- The lower bar of a double-door frame on an outdoor cabinet. A foam gasket is bonded to its front face, and the doors close on that.
- Between two steel columns whose inner faces stand 1,590 mm apart; it rests on the steel floor, z = 0, and is never taken out.
- The gasket lands between z = 0.5 and 19.5 mm.
- A centre post stands on it, starting at z = 40 mm; the post's rib runs on down behind it to the floor.
- Two door-stay brackets screw to the rear face with M5 at x = ±470 and ±500 mm from the middle, z = 28.5 mm.
- Worst load: a 15 m/s gust on an open door pulls about 340 N at one stay.
- Rain reaches the front face when the doors are open.
- 40 needed a year.

A gasket wants a straight, flat face, and the stays want metal to screw into. A plain steel flat of 40 × 6 mm, standing on edge, gives both without a fold. It is sawn to 1,590 mm and welded to columns and floor, so the floor also keeps it straight. The floor weld runs along the rear face: the foam starts only 0.5 mm above the floor, and a bead in front would lift it. The joints to columns and centre post are ground flush in front. The bar is then painted with the frame against the rain, before the gasket goes on.

The 6 mm thickness is set by the stay screws. It takes seven turns of M5 thread directly, so no nuts are needed behind it. A 2 mm folded sill would need inserts there.

The 40 mm height meets the centre post. It leaves the gasket its band at the bottom and puts the four tapped holes 9 mm above that band, so no screw end can lift the foam. The holes are the only machining.

CAD program (build123d, mm):

```python
"""Door sill. The origin is at mid-length and half height, 20 mm above the floor; the front face lies on y = 0, and y points to the rear."""

from build123d import *

BASE_TOP = 170
MEMBER_W = 40
FLOOR_T = 1.5
FLOOR_TOP = BASE_TOP + FLOOR_T
HINGE_X = 815
SILL_W, SILL_T = 40, 6
STAY_PIN = (330, 70)
STAY_SCREW_PITCH = 30
STAY_SCREW_Z = 200
Y = Vector(0, 1, 0)
Z = Vector(0, 0, 1)
ON_BASE = (Align.CENTER, Align.CENTER, Align.MIN)
CUT = Mode.SUBTRACT


def at(origin, z=Z, x=None):
    """A place whose own z, and x if given, point these ways."""
    return Plane(origin=origin, z_dir=z, x_dir=x).location


def grid(xs, ys, zs):
    return [(x, y, z) for x in xs for y in ys for z in zs]


def both(size, middle=0):
    return (middle - size, middle + size)


def block(xs, ys, zs, mode=Mode.ADD):
    with Locations((sum(xs) / 2, sum(ys) / 2, sum(zs) / 2)):
        Box(abs(xs[1] - xs[0]), abs(ys[1] - ys[0]), abs(zs[1] - zs[0]), mode=mode)


def rounds(points, way, d, length, mode=Mode.ADD):
    with Locations(*[at(p, way) for p in points]):
        Cylinder(d / 2, length, align=ON_BASE, mode=mode)


def holes(points, way, d, depth):
    rounds(points, way, d, depth, CUT)


STAY_SCREW_XS = both(STAY_SCREW_PITCH / 2)

with BuildPart() as sill:
    block(both(HINGE_X - MEMBER_W / 2), (0, SILL_T), both(SILL_W / 2))
    holes(grid([x + u for x in both(HINGE_X - STAY_PIN[0]) for u in STAY_SCREW_XS], [0], [STAY_SCREW_Z - FLOOR_TOP - SILL_W / 2]), Y, 5, SILL_T)

result = sill.part
```
